- Covers the elbow motor of a robot against dust, chips and knocks.
- Datum: the outer face of the seat's gasket, on the motor's axis; z outward.
- Seat: a flat ring on the elbow housing, 162 mm outside and 132 mm inside, with a rubber gasket on it.
- Threads in the ring: four M5 on a 146 mm circle, 90° apart.
- The motor stands out through the seat: 80 mm square up to z = 52, with corners at radius 52, then 68 mm round up to z = 75. Its plugs reach radius 48, and their leads bend beside it.
- It must come off outward without disturbing motor or leads.
- Quantity: 300 a year.

This is a plain cup, and at 300 a year a sand casting in A356 suits it. It is cast rim upward round one core, and only rim, screw holes and screw notches are machined.

The motor ends at z = 75. The cup is 85 mm high with a 4.5 mm roof, so 5.5 mm stays free over the encoder. The outside radius of 80 mm follows the seat, and leaves about 23 mm beside the motor's corners for plugs and leads. A 13 mm bevel takes the sharp rim off the top, where knocks land.

The screw circle lies almost under the wall. Instead of a wider flange, which would overhang the seat, the wall has four 12 mm notches, milled from the top down to z = 54. The heads sit on their floors, and long screws run down through solid ribs to the rim. The ribs reach in to radius 63, still 15 mm clear of the plugs.

CAD program (FreeCAD, mm):

```python
"""Motor cover."""

import math
import FreeCAD as App
import Part
from FreeCAD import Vector

STOCK = 3  # machining allowance of the castings
CLEARANCE = {3: 3.4, 4: 4.5, 5: 5.5, 6: 6.6, 8: 9, 10: 11}


def polar(r, angle):
    return r * math.cos(math.radians(angle)), r * math.sin(math.radians(angle))


def ring(d, count, start=0):
    return [polar(d / 2, start + 360 * k / count) for k in range(count)]


def corners(width, height, x=0, y=0):
    return [(x + i * width / 2, y + j * height / 2) for i, j in ((1, 1), (-1, 1), (-1, -1), (1, -1))]


COVER_SCREWS = ring(146, 4)
COVER_R, COVER_H, COVER_BEVEL, COVER_WALL, COVER_SEAT_Z, NOTCH_W = 80, 85, 13, 4.5, 54, 12


def outline(*points):
    """A face through corners (x, y), or (x, y, radius) where they are rounded."""
    spots = [Vector(p[0], p[1], 0) for p in points]
    bends = []
    for k, (x, y, *radius) in enumerate(points):
        spot = spots[k]
        if radius:
            back = (spots[k - 1] - spot).normalize()
            ahead = (spots[(k + 1) % len(spots)] - spot).normalize()
            half = back.getAngle(ahead) / 2
            reach = radius[0] / math.tan(half)
            middle = spot + (back + ahead).normalize() * (radius[0] / math.sin(half) - radius[0])
            bends.append((spot + back * reach, middle, spot + ahead * reach))
        else:
            bends.append((spot, None, spot))
    edges = []
    for k, (start, middle, end) in enumerate(bends):
        edges.append(Part.LineSegment(bends[k - 1][2], start).toShape())
        if middle is not None:
            edges.append(Part.Arc(start, middle, end).toShape())
    return Part.Face(Part.Wire(edges))


def block(width, height, radius, x=0, y=0):
    return outline(*[(*corner, radius) for corner in corners(width, height, x, y)])


def turn(*profile):
    """Revolves (radius, height) corners about the Z axis; a third number rounds the corner."""
    half = outline(*profile).rotated(Vector(0, 0, 0), Vector(1, 0, 0), 90)
    return half.revolve(Vector(0, 0, 0), Vector(0, 0, 1), 360)


def around(shape):
    """Four copies of a shape about the Z axis."""
    return [shape.rotated(Vector(0, 0, 0), Vector(0, 0, 1), angle) for angle in (0, 90, 180, 270)]


def motor_cover_room():
    inner, roof = COVER_R - COVER_WALL, COVER_H - COVER_WALL
    room = turn((0, -STOCK), (inner + 0.5, -STOCK), (inner - 1, roof - COVER_BEVEL + 2, 5), (inner - COVER_BEVEL + 1, roof, 5), (0, roof))
    # ribs for the screws
    rib = block(30, NOTCH_W + 7, 8, COVER_R - 2).extrude(Vector(0, 0, COVER_H + 2 * STOCK))
    rib.translate(Vector(0, 0, -2 * STOCK))
    return room.cut(around(rib))


def motor_cover_casting():
    cover = turn((0, -STOCK), (COVER_R + 0.7, -STOCK), (COVER_R - 0.6, COVER_H - COVER_BEVEL, 4), (COVER_R - COVER_BEVEL - 0.6, COVER_H, 3), (0, COVER_H))
    return cover.cut(motor_cover_room())


cover = motor_cover_casting()

# machine the rim flat at z = 0
size = 2 * COVER_R + 40
cover = cover.cut(Part.makeBox(size, size, 10, Vector(-size / 2, -size / 2, -10)))

# notches over the screws, open to the outside
screw_r, side = math.hypot(*COVER_SCREWS[0]), NOTCH_W / 2
a, b = Vector(screw_r, side, COVER_SEAT_Z), Vector(screw_r, -side, COVER_SEAT_Z)
c, d = Vector(screw_r + 20, -side, COVER_SEAT_Z), Vector(screw_r + 20, side, COVER_SEAT_Z)
notch = Part.Face(Part.Wire([
    Part.Arc(a, Vector(screw_r - side, 0, COVER_SEAT_Z), b).toShape(),
    Part.LineSegment(b, c).toShape(),
    Part.LineSegment(c, d).toShape(),
    Part.LineSegment(d, a).toShape(),
])).extrude(Vector(0, 0, COVER_H))
cover = cover.cut(around(notch))

holes = [Part.makeCylinder(CLEARANCE[5] / 2, COVER_SEAT_Z + 1, Vector(x, y, -0.5)) for x, y in COVER_SCREWS]
cover = cover.cut(holes)

result = cover.removeSplitter()
Part.show(result)
```
